This part plugs a relay into a round 11-pin socket and carries everything inside it. From the cover's 35 mm square seat, the socket's face lies 5.5 mm below; 4.2 mm above, two M2 screws, 12.6 mm either side of the axis and 6.5 mm toward the key, hold the contacts and a 52 g magnet. The socket takes an 8 mm post, 14.2 mm long, its 2.3 × 1.2 mm key midway between two of eleven 2.36 mm pins on a 19.05 mm circle; the pins, each hollow for a wire from inside, grip 2.4 mm between a 2.85 mm collar outside and a 3.2 mm flare inside and are dipped in solder, the cover is 32.6 mm square inside with 1.8 mm high screw heads at opposite corners of a 30.2 mm square, and all 200,000 a year must keep 2.5 mm of surface between pins, exclude a 1 mm wire and survive 100 N pulls and 100 g knocks.

Solder dipping heats the pins in place, so the base is compression-moulded phenolic, which does not soften. Every hole runs along the pull. A 35 mm flange, 3.5 mm thick, carries a boss 2 mm high that keeps the 1.8 mm screw heads off the socket. On the other side a 32.4 mm rim centres the cover with 0.1 mm of play on each side.

The pins stand 19.05 × sin(180°/11) = 5.37 mm apart, so on a flat floor their flares would leave only 2.17 mm of surface. Each flare therefore sits in a funnel 1 mm deep, which brings the path to 2.8 mm, counted straight across the narrow gap from each flare's edge to its funnel's mouth, and leaves the 2.4 mm that the pins grip. On the socket's side the collars leave 5.37 − 2.85 = 2.52 mm, so 2.85 mm is their upper limit and a gauge must hold the pins' spacing while they are flared.

The post is cored from inside to walls of about 2 mm and closed at its tip against a wire. Two pillars, joined to the rim at the foot, hold moulded-in brass inserts, because M2 threads cut in brittle phenolic would crumble.

CAD program (CadQuery, mm):

```python
"""Base."""

import cadquery as cq

BODY, CORNER_R = 35, 2.5
AXIS_Z = BODY / 2
DRAFT, LONG_DRAFT = 1, 0.55
PINS = 11
PIN_CIRCLE = 19.05
PIN_HOLE = 2.4
POST_D, POST_L, POST_R = 8, 14.2, 0.8
KEY_W, KEY_H, KEY_L = 2.29, 1.19, 12.7
FLANGE_T, BOSS_D, BASE_T = 3.5, 32.5, 5.5
FLOOR_T, WELL_D, RIM_H, POST_BORE = 2.4, 26.5, 1, 4
FUNNEL_D, FUNNEL_MOUTH, FUNNEL_H = 3.4, 4.4, 1  # they lead the wires in and part the flares
PILLAR_X, PILLAR_Z, PILLAR_W, PILLAR_L = 12.6, 11, 6, 7
INSERT_D = 3
INSERT_L = 6.5
SCREW_PITCH = 30.2
SCREW_HOLE = 2.5
WALL = 1.3
BOARD_Y = 4.2
PILLAR_SPOTS = [(x, AXIS_Z - PILLAR_Z) for x in (-PILLAR_X, PILLAR_X)]


def level(z):
    """A workplane at height z."""
    return cq.Workplane("XY", origin=(0, 0, z))


def cored(z, spots, d, depth):
    """Holes in a moulding, from the face at z, with the draft of their core pins."""
    return level(z).pushPoints(spots).circle(d / 2).extrude(depth, taper=LONG_DRAFT)


face = -BASE_T
floor = face + FLOOR_T + FUNNEL_H

flange = (
    level(0)
    .placeSketch(cq.Sketch().rect(BODY, BODY).vertices().fillet(CORNER_R))
    .extrude(-FLANGE_T, taper=DRAFT)
    .faces("<Z").edges().fillet(0.3)
)
boss = (
    level(-FLANGE_T)
    .circle(BOSS_D / 2)
    .extrude(FLANGE_T - BASE_T, taper=DRAFT)
    .faces("<Z").edges().chamfer(0.25)
)
post = (
    level(face)
    .circle(POST_D / 2)
    .extrude(-POST_L, taper=LONG_DRAFT)
    .faces("<Z").edges().fillet(POST_R)
)
key = (
    cq.Workplane("XY", origin=(0, POST_D / 2, face))
    .placeSketch(cq.Sketch().rect(KEY_W, 2 * KEY_H).vertices().fillet(0.6))
    .extrude(-KEY_L, taper=LONG_DRAFT)
)
# the rim centres the cover
rim = level(0).circle(BODY / 2 - WALL).extrude(RIM_H, taper=DRAFT)
well = level(RIM_H).circle(WELL_D / 2).extrude(floor - RIM_H, taper=DRAFT)
pillars = (
    level(floor)
    .pushPoints(PILLAR_SPOTS)
    .slot2D(PILLAR_L, PILLAR_W, 90)
    .extrude(BOARD_Y - floor, taper=DRAFT)
)
bore = level(floor).circle(POST_BORE / 2).extrude(-POST_L - FUNNEL_H, taper=DRAFT)

pins = level(floor).polarArray(PIN_CIRCLE / 2, -90, 360, PINS)
pin_holes = pins.circle(PIN_HOLE / 2).extrude(-FLOOR_T - FUNNEL_H)
funnel = cq.Solid.makeCone(
    FUNNEL_D / 2, FUNNEL_MOUTH / 2, FUNNEL_H, pnt=cq.Vector(0, 0, -FUNNEL_H)
)
funnels = pins.eachpoint(lambda loc: funnel.moved(loc), True)

screw_holes = cored(
    -FLANGE_T,
    [(s, -s) for s in (-SCREW_PITCH / 2, SCREW_PITCH / 2)],
    SCREW_HOLE,
    FLANGE_T,
)
inserts = level(BOARD_Y).pushPoints(PILLAR_SPOTS).circle(INSERT_D / 2).extrude(-INSERT_L)

result = (
    flange.union(boss)
    .union(post)
    .union(key)
    .union(rim)
    .cut(well)
    .union(pillars)
    .cut(bore)
    .cut(pin_holes)
    .cut(funnels)
    .cut(screw_holes)
    .cut(inserts)
)
```
